An operator's control box of about 3 kg is carried by hand and otherwise hangs on the machine. One part on its top serves for both.
- The box top is 1.5 mm sheet, 57 deep. Two M5 × 8 screws come up through it from inside, 130 apart.
- The hanger on the machine is an upturned hook, 86 wide, that passes under the part from behind. The box must hang level and must not slip sideways by more than a few millimetres.
- A gloved hand needs at least 30 of height beneath it.
- It is gripped many times a day, with solvent on the gloves.

A bent round bar is comfortable to hold and can rest in a hook. I take 10 mm stainless 304, since paint on a handle would soon wear off or dissolve.

The legs stand 130 apart to meet the screws. With a bend radius of 20 at the bar's middle, the straight top is 90 long. The 86 hook fits there with 2 on each side, so the box hangs level and stays central. The bar's middle lies 40 above the box, which leaves 35 for the hand.

Carrying gives at most 30 × 130 / 4 = 975 N mm, or 10 MPa, so knocks are covered too. Each leg is tapped M5, 10 deep; the screws use 6.5 of it, and 2.5 of wall remains around the thread. No welding is needed.

The model, in build123d:

```python
"""Handle."""

from build123d import *

RIGHT = (1, 0, 0)
BACK = (0, 1, 0)
UP = (0, 0, 1)
DOWN = (0, 0, -1)
BOTH = (-1, 1)
G8, G4 = 9.73, 13.16  # G1/8 and G1/4
PITCH = {3: 0.5, 4: 0.7, 5: 0.8, 6: 1, 8: 1.25, 16: 2, G8: 0.907, G4: 1.337}
CORE = {3: 2.5, 4: 3.3, 5: 4.2, 6: 5, 8: 6.8, 16: 14, G8: 8.8, G4: 11.8}
TAP_DEPTH = {3: 8, 4: 10, 5: 13, 6: 16, 8: 20}
HANDLE_D, HANDLE_W, HANDLE_H, HANDLE_R = 10, 130, 40, 20


def at(origin, z=UP, x=None):
    """A place whose z axis points along z."""
    return Plane(origin, x_dir=x or (BACK if abs(Vector(z).X) > 0.9 else RIGHT), z_dir=z).location


def on_z(spots, z):
    return [(a, b, z) for a, b in spots]


def drill(diameter, depth, spots, out=UP):
    """Holes into the face that looks along out."""
    with Locations(*[at(spot, out) for spot in spots]):
        Cylinder(diameter / 2, depth, align=(Align.CENTER, Align.CENTER, Align.MAX), mode=Mode.SUBTRACT)


def tap(size, spots, out=UP, depth=None):
    """Blind tapped holes, drilled three pitches deeper than the thread."""
    depth = depth or TAP_DEPTH[size]
    drill(size, depth, spots, out)
    drill(CORE[size], depth + 3 * PITCH[size], spots, out)


def pair(distance, middle=(0, 0)):
    return [(middle[0] + s * distance / 2, middle[1]) for s in BOTH]


half = HANDLE_W / 2
with BuildPart() as handle:
    with BuildLine(Plane.XZ):
        FilletPolyline((-half, 0), (-half, HANDLE_H), (half, HANDLE_H), (half, 0), radius=HANDLE_R)
    with BuildSketch(), Locations((-half, 0)):
        Circle(HANDLE_D / 2)
    sweep()
    tap(5, on_z(pair(HANDLE_W), 0), DOWN, 10)

result = handle.part
```
